A gear room in the side of a robot's wrist needs a lid that holds grease in and lets us fill and drain it.

Put the origin on the larger gear's axis, with x toward the smaller one. The gears have tip radii of 58.8 mm at x = 0 and 46.3 mm at x = 100. The room round them is the taut outline of circles of 63 and 52 mm radius on the same centres. The housing's machined face extends to the taut outline of three circles: radius 84 at the origin, and radius 25 at x = 159, y = ±59. The shafts end 4 mm below this face.

The wrist swings close to fixtures and may be knocked. There is no internal load beyond the grease. Inlet and drain take M10 x 1 taper plugs, 8 mm long, that must not stand out. Liquid sealant is allowed. 150 robots a year, one each.

The shafts stop below the face, so a flat plate will do, and S235 cut by laser needs no tool. Its outline follows the housing's face about 2 mm inside the edge, so a knock from the side meets the casting first.

The plugs set the thickness: 8 mm of plate gives them thread over their full length and leaves nothing outside. It also keeps the lid stiff between screws. The two M10 x 1 ports lie at x = 76, y = ±45, over the notch between the two gears, where grease enters freely. With the wrist level, the lower one drains.

Fourteen M6 screws stand 44 to 57 mm apart round the rim, close enough to press a film of sealant evenly. All lie on the solid land outside the room. Round the large gear they are on a 72 mm radius, which leaves 6 mm of iron between thread and grease.

The part in CadQuery (millimetres):

```python
"""Wrist cover. The origin is on the larger gear's axis, in the housing's face, and z points outward. Here x runs away from the smaller gear, so the brief's x = 100 is x = -100."""

import cadquery as cq

CLEARANCE = 6.6  # M6
PORT_THREAD = 10

COVER_THICKNESS = 8
COVER_RADIUS, CORNER_RADIUS = 82, 24
COVER_END = -158 - CORNER_RADIUS
COVER_SPOTS = [(x, y) for x in (-57, -112) for y in (-72, 72)] + [(-158, -66), (-158, 66), (-167, -22), (-167, 22)]
COVER_PLUGS = [(-76, -45), (-76, 45)]  # grease inlet and drain

part = (
    cq.Workplane("XY")
    .moveTo(0, -COVER_RADIUS)
    .threePointArc((COVER_RADIUS, 0), (0, COVER_RADIUS))
    .lineTo(COVER_END, COVER_RADIUS)
    .lineTo(COVER_END, -COVER_RADIUS)
    .close()
    .extrude(COVER_THICKNESS)
    .edges("|Z and <X")
    .fillet(CORNER_RADIUS)
)

part = part.faces(">Z").workplane(origin=(0, 0, 0)).polarArray(72, -90, 180, 6).hole(CLEARANCE)
part = part.faces(">Z").workplane(origin=(0, 0, 0)).pushPoints(COVER_SPOTS).hole(CLEARANCE)
part = part.faces(">Z").workplane(origin=(0, 0, 0)).pushPoints(COVER_PLUGS).hole(PORT_THREAD)

result = part
```
